- What it does: clamps the lip of an ultrasonic transducer into its housing with about 1.8 kN.
- Datum: the housing's front end, forward positive. The housing is 44.5 mm outside, with an M40 × 1 internal thread 7 mm deep, then a 39 mm bore.
- Lip: front face at −7.5 mm; it may be pressed between 35 and 38.3 mm diameter.
- The transducer passes through: 28.4 mm diameter at −7.5 mm, tapering to 20 mm at −1.5 mm, then 20 mm onward. It vibrates at 40 kHz and must not be touched.
- Spanner flats on the transducer must stay in reach, so nothing may stand beyond +9 mm.
- Tightened by hand tool to 15 N m, and removed for service.
- Needed: 400 a year.

The clamp force has to reach the lip, so the ring must never bottom on the housing. Its spigot is 7.7 mm long against a depth of 7.5 mm, which leaves a 0.2 mm gap at the housing's end. It presses between 36 and 38 mm diameter, 116 mm², at about 16 MPa.

I turn thread, recess and outside in one chucking from 6061, so that the pressing face runs true to the thread. The M40 × 1 thread is 4.4 mm long between two reliefs.

Inside, a 36 mm recess clears the transducer's thick root. The front wall is 3 mm thick with a 22 mm bore, which leaves 1 mm round the vibrating nose. The ring stands 6.7 mm ahead of the housing.

Two 3 mm holes on a 14.5 mm radius take a pin spanner. At 15 N m each pin pushes with 517 N, or 57 MPa on the hole's wall.

CAD program (FreeCAD, mm):

```python
"""Front ring. z points forward from the shoulder that faces the housing, 0.2 mm ahead of the housing's front end."""

import FreeCAD as App
import Part
from FreeCAD import Vector

M40_FINE = (40, 1, 39)
EDGE = 0.3  # broken edge
TUBE_D, TUBE_L = 44.5, 113
MOUNT_AT = 103
RING_L, RING_BORE = 6.5, 22
RING_GAP = 0.2  # the ring lands on the stack's lip, not on the tube's end: 15 N m clamp it with 1.8 kN
RING_RELIEF_D, RING_RELIEF_W, RING_NOSE_L, RING_RECESS_D, RING_WALL = 38.6, 1.6, 1.7, 36, 3
RING_KEY_D, RING_KEY_R = 3, 14.5  # for a pin spanner
LIP_T = 2.5
RING_SPIGOT_L = TUBE_L + RING_GAP - MOUNT_AT - LIP_T


def half_section(*points):
    """Half of a turned piece's section, from (diameter, z) corners."""
    corners = [Vector(d / 2, 0, z) for d, z in points]
    return Part.Face(Part.makePolygon(corners + corners[:1]))


start, run = RING_NOSE_L - RING_SPIGOT_L, (M40_FINE[0] - RING_RELIEF_D) / 2
ring = half_section(
    (RING_RECESS_D, -RING_SPIGOT_L), (RING_RELIEF_D - 2 * EDGE, -RING_SPIGOT_L), (RING_RELIEF_D, EDGE - RING_SPIGOT_L), (RING_RELIEF_D, start - run),
    (M40_FINE[0], start), (M40_FINE[0], -RING_RELIEF_W), (RING_RELIEF_D, -RING_RELIEF_W), (RING_RELIEF_D, 0),
    (TUBE_D, 0), (TUBE_D, RING_L - EDGE), (TUBE_D - 2 * EDGE, RING_L), (RING_BORE, RING_L),
    (RING_BORE, RING_L - RING_WALL), (RING_RECESS_D, RING_L - RING_WALL)).revolve(Vector(0, 0, 0), Vector(0, 0, 1), 360)
for x in (RING_KEY_R, -RING_KEY_R):
    ring = ring.cut(Part.makeCylinder(RING_KEY_D / 2, 2 * RING_L, Vector(x, 0, 0)))

result = ring
Part.show(result)
```
